On the left of a quadcopter's roof, one small piece has to hold a radio aerial upright and take the pull of the battery leads.

From the craft's centre, x forward, y left, z up from the roof:
- Two M3 arm screws at (22.7, 24.9) and (28.4, 33.1), heads 5.5 mm. They clamp the arm below and must stay tight for years.
- Aerial: a 3 mm tube, its axis meeting the roof at (23.4, 35) and leaning back 10°. Its 1.1 mm lead comes up through a 4 mm hole at (19.5, 19.3).
- Battery leads: two of 4 mm, side by side along x, rising past (9.2, 39) at z 3. A 2.5 mm cable tie holds them. A tug is 30 N upward.

Sun, dew and crashes; 400 a year.

Plastic creeps under a tight screw, so the clamp must bypass it. Each screw passes an aluminium bush, 4.5 mm across and 5 mm long, that stands on the roof in a 4.8 mm hole. The body is 6 mm high, with a 1 mm recess for each head.

The piece is printed in PETG on its flat underside. The tube's socket leans 10° and is drilled to 3.1 mm. It holds the tube from 4.5 to 9.5 mm up, where it is glued. A duct 1.6 mm wide and 2 mm high in the underside leads the aerial's wire there from the edge nearest the roof's hole.

An ear 3.6 mm thick and 6 mm high reaches out to the battery leads, with a slot and an open notch at its end for the tie. The leads pull about 10 mm from the body: 30 x 10 / (3.6 x 6² / 6) = 14 MPa, along the printed layers and well under PETG's strength.

CAD program (FreeCAD, mm):

```python
"""Left aerial holder."""

import FreeCAD as App
import Part
from FreeCAD import Vector
from math import acos, atan2, cos, degrees, hypot, radians, sin, tan

M3_HEAD, PRINT_PLAY = 5.5, 0.3
BOTTOM_T = 3
TOP_T = 2
ARM_T = 5
SPACER_T = 4
BOTTOM_Z = 5.5
DECK_Z = BOTTOM_Z + BOTTOM_T
DECK_H = ARM_T + 2 * SPACER_T
TOP_Z = DECK_Z + DECK_H
ROOF_Z = TOP_Z + TOP_T
MOTOR_X, MOTOR_Y = 68, 89.6
ARM_ANGLE = 55
ARM_SCREWS = (69, 79)  # from the motor's axis, inward along the arm: the outer screw, the inner screw
HOLDER_H, HOLDER_STEP, SOCKET_H = 6, 4, 9.5
BUSH_D, BUSH_L = 4.5, 5  # metal bushes carry the arm screws' clamp past the plastic
AERIAL_FOOT = (23.4, 35)
AERIAL_LEAN = 10
AERIAL_D = 3
AERIAL_SEAT = 4.5
AERIAL_BORE = AERIAL_D + 0.1
DUCT_MOUTH = (17.3, 23.4)
DUCT_W = 1.6
DUCT_H = 2
AERIAL_HOLE_D = 4
EAR_T, TIE_SPAN, TIE_W, TIE_T = 3.6, 8.4, 2.5, 1  # the battery leads are tied to an ear of the left holder, which takes their pull
PLUG_AT, PLUG_LEAN = (6.5, 39, 40.5), 11
BATTERY_LEAD_D = 4


def polar(r, angle, about=(0, 0)):
    return about[0] + r * cos(radians(angle)), about[1] + r * sin(radians(angle))


def on_arm(along):
    """x, y of a point that lies inboard of a motor along its arm."""
    return polar(-along, ARM_ANGLE, (MOTOR_X, MOTOR_Y))


def belt(*circles):
    """The face inside a belt laid anticlockwise round circles (x, y, r); it passes inside those with a negative r."""
    pairs = list(zip(circles, circles[1:] + circles[:1]))
    normals = [degrees(atan2(b[1] - a[1], b[0] - a[0]) - acos((a[2] - b[2]) / hypot(b[0] - a[0], b[1] - a[1]))) for a, b in pairs]
    edges = []
    for (a, b), before, after in zip(pairs, normals[-1:] + normals, normals):
        turn = (after - before) % 360 if a[2] > 0 else -((before - after) % 360)
        edges.append(Part.Arc(*(Vector(*polar(a[2], before + turn * f, a), 0) for f in (0, 0.5, 1))).toShape())
        edges.append(Part.LineSegment(Vector(*polar(a[2], after, a), 0), Vector(*polar(b[2], after, b), 0)).toShape())
    return Part.Face(Part.Wire(edges))


OUTER_SCREW, INNER_SCREW = (on_arm(along) for along in ARM_SCREWS)


def aerial_cylinder(r, start, length):
    """A cylinder on the aerial's leaning axis, from start above its foot."""
    axis = Vector(-sin(radians(AERIAL_LEAN)), 0, cos(radians(AERIAL_LEAN)))
    return Part.makeCylinder(r, length, Vector(*AERIAL_FOOT, 0) + axis * start, axis)


def below_plug(z):
    """x, y midway between the two battery leads, where they rise to the plug."""
    return PLUG_AT[0] + (PLUG_AT[2] - z) * tan(radians(PLUG_LEAN)), PLUG_AT[1]


lead_ear = True

socket = (AERIAL_FOOT[0] - 1, AERIAL_FOOT[1], 3.4)
holder = belt((*INNER_SCREW, 4), (*OUTER_SCREW, 4.4), socket).extrude(Vector(0, 0, HOLDER_H))
step = belt((17.5, 25.5, 3), (*INNER_SCREW, 3.5), (socket[0], socket[1] - 1, 3)).extrude(Vector(0, 0, HOLDER_STEP))
holder = holder.fuse(step).removeSplitter()

if lead_ear:
    x, y = below_plug(ROOF_Z + HOLDER_H / 2)
    ear_y = y - BATTERY_LEAD_D / 2 - EAR_T
    left = x - TIE_SPAN / 2 - TIE_T
    ear = Part.makeBox(socket[0] - left, EAR_T, HOLDER_H, Vector(left, ear_y, 0))
    slot_w, slot_h = TIE_T + PRINT_PLAY, TIE_W + PRINT_PLAY
    for side in (-1, 1):
        slot_x = x + side * (TIE_SPAN + TIE_T + PRINT_PLAY) / 2
        corner = Vector(slot_x - slot_w / 2, ear_y - 1, (HOLDER_H - slot_h) / 2)
        ear = ear.cut(Part.makeBox(slot_w, EAR_T + 2, slot_h, corner))
    holder = holder.fuse(ear).removeSplitter()

holder = holder.fuse(aerial_cylinder(AERIAL_D / 2 + 1.1, 1, SOCKET_H - 1)).removeSplitter()

for x, y in (INNER_SCREW, OUTER_SCREW):
    holder = holder.cut(Part.makeCylinder((BUSH_D + PRINT_PLAY) / 2, HOLDER_H, Vector(x, y, 0)))
    holder = holder.cut(Part.makeCylinder((M3_HEAD + PRINT_PLAY) / 2, HOLDER_H - BUSH_L, Vector(x, y, BUSH_L)))

duct = degrees(atan2(DUCT_MOUTH[1] - AERIAL_FOOT[1], DUCT_MOUTH[0] - AERIAL_FOOT[0]))
for length, height in ((15, DUCT_H), (2.6, AERIAL_SEAT)):
    slot = belt((*AERIAL_FOOT, DUCT_W / 2), (*polar(length, duct, AERIAL_FOOT), DUCT_W / 2))
    holder = holder.cut(slot.extrude(Vector(0, 0, height)))
holder = holder.cut(Part.makeCylinder(AERIAL_HOLE_D / 2, DUCT_H, Vector(*DUCT_MOUTH, 0)))
holder = holder.cut(aerial_cylinder(1, -SOCKET_H, 3 * SOCKET_H))
holder = holder.cut(aerial_cylinder(AERIAL_BORE / 2, AERIAL_SEAT, SOCKET_H))

result = holder.removeSplitter()
Part.show(result)
```
